Three planet gears turn between a carrier and this part, which holds the inner ends of their pins and the inner wheel bearing. Use the carrier's post ends as datum, positive toward the motor.

The pins are 6 mm h5, stand out 5 mm, and lie on a 14.7 mm radius at 0, 120 and 240 degrees. Each presses with 680 N on this end. The posts have M3 threads, 6 mm deep, at 15.8 mm radius, at 60, 180 and 300 degrees. The ball bearing, 40 × 52 × 7, sits from 0 to 7. It carries 760 N, and its inner ring is 43.8 mm across on the outside.

The sun shaft passes through the middle inside a fixed boss, 20.4 mm across, which reaches back to 7.2. The fixed wall behind is at 9. The parts turn at up to 170 rpm in grease. Make it for 600 drives a year.

There are 9 mm between the posts and the fixed wall, and bearing, pins and screw heads must share them. The plate is 8.2 mm thick, which leaves 0.8 mm to the wall.

It is turned from 42CrMo4, drilled and reamed, then ground on its 40 mm seat. A 43 mm shoulder keeps the bearing on and stays within its inner ring. The seat is 7.1 mm long, so the bearing has 0.1 mm of end play and is not clamped.

The pin holes are 6.02 mm, so the plate slides on over all three pins at once. They are 5.2 mm deep and blind, so no pin can wander out. The pressure is 680 / (6 × 5) = 23 MPa. The M3 heads are sunk 3.2 mm, and 10 mm screws then have 5 mm of thread in the posts. The bore is 21.4 mm, because the plate overlaps the fixed boss by 1 mm and must turn 0.5 mm clear of it.

The part in FreeCAD (millimetres):

```python
"""Carrier plate. Its z is 0 on the face toward the motor and rises toward the carrier, whose post ends, the brief's datum, are at z = 8.2."""

import math
import FreeCAD as App
import Part
from FreeCAD import Vector


def polar(radius, angle, centre=(0, 0)):
    return (centre[0] + radius * math.cos(math.radians(angle)), centre[1] + radius * math.sin(math.radians(angle)))


def ring_of(radius, count, start=0):
    return [polar(radius, start + 360 * k / count) for k in range(count)]


CLEARANCE = {2.5: 2.7, 3: 3.4, 4: 4.5, 5: 5.5}
COUNTERBORE = {3: (6, 3.2), 4: (8, 4.5)}  # diameter, depth
DRILL_POINT = 140
REAM_STOCK, REAM_RUN_OUT = 0.2, 0.6
LEAD_IN = 0.3
SEAT_GRIP = 0.008
UNDERSIZE = 0.02
WHEEL_BEARING = (40, 52, 7)  # 6808: bore, outside, width
PIN_D = 6
PIN_FREE = PIN_D + UNDERSIZE
MODULE = 0.7
SUN_TEETH = 12
PLANET_TEETH = 30
PLANETS = 3
PLANET_R = MODULE * (SUN_TEETH + PLANET_TEETH) / 2
CARRIER_END_PLAY = 0.1
SHOULDER_D = 43
CARRIER_PLATE_T = 8.2
CARRIER_PLATE_BORE = 21.4
PIN_IN_PLATE = 5
PIN_END_PLAY = 0.2
PLANET_POINTS = ring_of(PLANET_R, PLANETS)
CARRIER_SCREWS = ring_of(15.8, PLANETS, 60)


def chamfered(profile):
    """The corners of a half section (r, z), where a third number is the chamfer at that corner."""
    points = []
    for before, corner, after in zip(profile[-1:] + profile[:-1], profile, profile[1:] + profile[:1]):
        if len(corner) == 2:
            points.append(corner)
            continue
        for other in (before, after):
            share = corner[2] / math.dist(corner[:2], other[:2])
            points.append(tuple(a + (b - a) * share for a, b in zip(corner[:2], other[:2])))
    return points


def half_section(profile):
    points = [Vector(r, 0, z) for r, z in chamfered(profile)]
    return Part.Face(Part.makePolygon(points + points[:1]))


def point_length(d):
    return d / 2 / math.tan(math.radians(DRILL_POINT / 2))


def hole_tool(steps, mouth):
    """What a blind hole takes away below z = 0: (diameter, depth) steps, a chamfered mouth and the drill's point."""
    profile, top = [(0, 0), (steps[0][0] / 2 + mouth, 0)], mouth
    for d, depth in steps:
        profile += [(d / 2, -top), (d / 2, -depth)]
        top = depth
    profile.append((0, -top - point_length(steps[-1][0])))
    return half_section(profile).revolve(Vector(0, 0, 0), Vector(0, 0, 1), 360)


def reamed_hole(d, depth):
    return hole_tool([(d, depth), (round(d) - REAM_STOCK, depth + REAM_RUN_OUT)], LEAD_IN)


WHEEL_SEAT_R = (WHEEL_BEARING[0] + SEAT_GRIP) / 2
CARRIER_SEAT_Z = CARRIER_PLATE_T - WHEEL_BEARING[2] - CARRIER_END_PLAY
CARRIER_PLATE_PROFILE = [
    (CARRIER_PLATE_BORE / 2, 0), (SHOULDER_D / 2, 0, LEAD_IN), (SHOULDER_D / 2, CARRIER_SEAT_Z), (WHEEL_SEAT_R, CARRIER_SEAT_Z),
    (WHEEL_SEAT_R, CARRIER_PLATE_T, LEAD_IN), (CARRIER_PLATE_BORE / 2, CARRIER_PLATE_T)]

plate = half_section(CARRIER_PLATE_PROFILE).revolve(Vector(0, 0, 0), Vector(0, 0, 1), 360)

pin_hole = reamed_hole(PIN_FREE, PIN_IN_PLATE + PIN_END_PLAY)
for x, y in PLANET_POINTS:
    plate = plate.cut(pin_hole.translated(Vector(x, y, CARRIER_PLATE_T)))

for x, y in CARRIER_SCREWS:
    plate = plate.cut(Part.makeCylinder(COUNTERBORE[3][0] / 2, COUNTERBORE[3][1], Vector(x, y, 0)))
    plate = plate.cut(Part.makeCylinder(CLEARANCE[3] / 2, CARRIER_PLATE_T + 1, Vector(x, y, 0)))

result = plate
Part.show(result)
```
